A motor disconnect switch in a control cabinet is turned by this part, which also locks the fuse cover below it. Distances run forward from the housing's front face and outward from the spindle's axis.

- Drive the spindle's 8.6 mm square, corner radius 1.6 mm, which stands from 0.2 to 11.8 mm. The worst torque is 2 N m.
- Stay on the spindle. A 2.6 mm hole enters one side of its square at 8.5 mm. Seen from the front, that side faces right when off and down when on.
- Let a 6 mm square door shaft into the spindle's 6.3 mm socket from the front, and secure it.
- Turn 90 degrees clockwise from off to on. When on, reach at least 3 mm over the cover's wall, whose edge is 12.5 mm below the axis and whose top is at 0.8 mm. At 45 degrees, still cover it by 1 mm. When off, let it lift away.
- Show the position.
- Stay within 26 mm of the housing.
- 20,000 a year.

The cover must be locked when on and free when off, so the knob has a nose on one side only. A round knob of the same reach would block the cover in both positions. The nose reaches 17.2 mm. A flat at its foot leaves 16.3 mm there, so it overlaps the wall by 16.3 - 12.5 = 3.8 mm, with 0.4 mm between them in depth. Its broad, round end still covers the wall at 45 degrees. The 24 mm flange stays inside the wall's edge.

It is injection moulded in PA6-GF30. The 8.75 mm socket has about 2.3 mm of wall at the sides to carry the 2 N m. Pockets from behind keep the nose from being solid, and leave a 5 mm web between them. A 2.5 mm screw forms its thread in the web's 2.1 mm hole, pins the spindle and can clamp the door shaft. The shaft enters by a 6.2 mm square opening. A groove on the front points along the nose.

CAD program (build123d, mm):

```python
"""Knob, drawn switched off. Z runs forward along the spindle's axis, with the housing's front face at Z = 59 (BOSS_Z); the nose points to +X, which is right as seen from the front."""

from build123d import *

WALL = 2
DRAFT = 0.6
BOTH, CUT = (1, -1), Mode.SUBTRACT
BOSS_Z = 59
DRIVE, DRIVE_Z, SHAFT = 8.6, 70.8, 6.1  # the socket takes a 6 mm square door-handle shaft
KNOB_W, KNOB_NOSE, KNOB_Z, FLANGE_D = 13.8, 17.2, (60.2, 74.2), 24
KNOB_FLAT_X, KNOB_FLAT_W = 16.3, 6.6
KNOB_SCREW_X = 10.5
KNOB_SCREW_Z = 67.5
COUNTERBORE_D = 6.2


def drafted(sketch, z, mode=Mode.ADD, taper=DRAFT):
    """Extrudes an outline from z[0] to z[1]; it narrows on the way."""
    with BuildPart() as prism:
        extrude(sketch, abs(z[1] - z[0]), dir=(0, 0, 1), taper=taper)
    add(Pos(0, 0, z[0]) * (prism.part if z[1] > z[0] else prism.part.mirror(Plane.XY)), mode=mode)


def pad(width, y, z, xs=(0,), ends=(1,), mode=Mode.ADD, taper=DRAFT, r=0):
    """Drafted pads or pockets from y[0] to y[1], one at each of xs, at one end or both; r rounds their corners."""
    with BuildSketch() as outline:
        with Locations([(x, end * sum(y) / 2) for x in xs for end in ends]):
            Rectangle(width, abs(y[1] - y[0]))
        if r:
            fillet(outline.vertices(), r)
    drafted(outline.sketch, z, mode, taper)


def post(d, spots, z, mode=Mode.ADD):
    """Drafted round posts or holes."""
    with BuildSketch() as outline:
        with Locations(list(spots)):
            Circle(d / 2)
    drafted(outline.sketch, z, mode)


with BuildPart() as knob:
    with BuildSketch() as grip:
        with Locations((-KNOB_W / 2, 0)):
            Rectangle(KNOB_NOSE + KNOB_W / 2, KNOB_W, align=(Align.MIN, Align.CENTER))
        fillet(grip.vertices().group_by(Axis.X)[0], 4.5)
        fillet(grip.vertices().group_by(Axis.X)[-1], 6.7)
    drafted(grip.sketch, KNOB_Z, taper=2)
    fillet(knob.edges().group_by(Axis.Z)[-1], 2)
    post(FLANGE_D, [(0, 0)], (KNOB_Z[0], KNOB_Z[0] + WALL))
    fillet([e for e in knob.edges().filter_by(GeomType.CIRCLE) if e.radius > FLANGE_D / 2 - 0.5 and e.center().Z > KNOB_Z[0] + 1], 0.6)
    post(KNOB_W, [(0, 0)], (KNOB_Z[0], BOSS_Z + 0.2))
    # Sockets and cored nose
    with BuildSketch() as socket:
        RectangleRounded(DRIVE + 0.15, DRIVE + 0.15, 1.6)
    drafted(socket.sketch, (BOSS_Z + 0.2, DRIVE_Z + 0.2), CUT)
    pad(SHAFT + 0.1, (-SHAFT / 2 - 0.05, SHAFT / 2 + 0.05), (KNOB_Z[1], DRIVE_Z), mode=CUT)
    pad(3.2, (2.5, 4.7), (BOSS_Z, KNOB_Z[1] - WALL), (7.9,), BOTH, CUT)
    pad(5.5, (-3, 3), (KNOB_Z[0], KNOB_Z[0] + 2.2), (11.6,), mode=CUT)
    with Locations(Plane.YZ.offset(KNOB_NOSE) * Pos(0, KNOB_SCREW_Z)):
        CounterBoreHole(1.05, COUNTERBORE_D / 2, KNOB_NOSE - KNOB_SCREW_X, KNOB_NOSE - 1)
    pad(2, (-KNOB_FLAT_W / 2, KNOB_FLAT_W / 2), (KNOB_Z[0], KNOB_SCREW_Z), (KNOB_FLAT_X + 1,), mode=CUT, taper=0)
    pad(8.5, (-0.8, 0.8), (KNOB_Z[1], KNOB_Z[1] - 1.2), (9.5,), mode=CUT, r=0.7)  # pointer line

result = knob.part
```
